A flat exhaust box on the back of a grinding machine is held by three long M5 cap screws that pass right through it. Without support, tightening them would pull its thin walls together. Design what stands between the walls at each screw.

- The walls are 2 mm stainless sheet, parallel, with 90 mm between their inner faces.
- Each has a 5.5 mm hole on the screw's axis. The screw's head is 8.5 mm across and bears on the outer wall.
- Take 4 kN of clamping force per screw.
- Moist air with traces of silicon slurry flows past, at 20 to 25 °C. The part should block little of it.
- It is welded to one wall before the box is closed.

The box takes three, so 75 a year are needed.

The job is pure compression along a screw, so a piece of tube does it: 90 mm long, to fill the gap exactly, and sawn square at both ends.

The bore is 6 mm, which leaves 0.5 mm round the M5 screw. The outside is 10 mm, wider than the 8.5 mm head, so the sheet is squeezed between head and tube and doesn't dish. A wider tube would only stand further into the air.

The section is π/4 × (10² − 6²) = 50 mm², so 4 kN gives 80 MPa. That is well below the yield of 304, and at this length the tube is far from buckling.

304 stands the wet exhaust and welds to the stainless wall. Stock tube needs nothing but cutting to length, so there is no case for turning 75 pieces a year.

CAD program (build123d, mm):

```python
"""Plenum spacer."""

from build123d import *

SHEET = 2  # each wall of the box
EDGE = 0.5
PLENUM_D = 94
SPACER_D, SPACER_BORE = 10, 6  # in the plenum
DATUM = Location()


def outline(plane, corners):
    """A sketch through corners (u, v) or (u, v, radius)."""
    if sum(a[0] * b[1] - b[0] * a[1] for a, b in zip(corners, [*corners[1:], corners[0]])) < 0:
        corners = corners[::-1]
    with BuildSketch(plane) as sketch:
        Polygon(*(corner[:2] for corner in corners), align=None)
        for u, v, radius in (corner for corner in corners if len(corner) == 3):
            fillet(sketch.vertices().sort_by_distance((u, v, 0))[0], radius)
    return sketch.sketch


def lathe(profile, datum=DATUM, mode=Mode.ADD):
    """A profile of (diameter, z), revolved about z."""
    sketch = outline(Plane(datum * Plane.XZ.location), [(d / 2, *rest) for d, *rest in profile])
    revolve(sketch, Axis(datum.position, Plane(datum).z_dir), mode=mode)


def chamfered(profile, size=EDGE):
    """A profile of (diameter, z) with its square outside corners broken, where both faces have room for it."""
    points = [Vector(d / 2, z) for d, z, *_ in profile]
    sense = sum(a.cross(b).Z for a, b in zip(points, [*points[1:], points[0]]))
    corners = []
    for k, point in enumerate(points):
        legs = (points[k - 1] - point, points[(k + 1) % len(points)] - point)
        outside = abs(legs[0].dot(legs[1])) < 1e-6 and legs[1].cross(legs[0]).Z * sense > 0
        if size and outside and point.X and len(profile[k]) == 2 and min(leg.length for leg in legs) > 2.5 * size:
            corners += [(2 * end.X, end.Y) for end in (point + leg.normalized() * size for leg in legs)]
        else:
            corners.append(profile[k])
    return corners


def steps(inside, start, *lands, edge=0):
    """A turned piece with a through bore (0: none): from z = start, each land (diameter, z) runs to its z."""
    profile, z = [(inside, start)], start
    for d, end in lands:
        profile += [(d, z), (d, end)]
        z = end
    lathe(chamfered([*profile, (inside, z)], edge))


def ring(outside, inside, z, edge=0):
    steps(inside, z[0], (outside, z[1]), edge=edge)


with BuildPart() as part:
    ring(SPACER_D, SPACER_BORE, (0, PLENUM_D - 2 * SHEET))

result = part.part
```
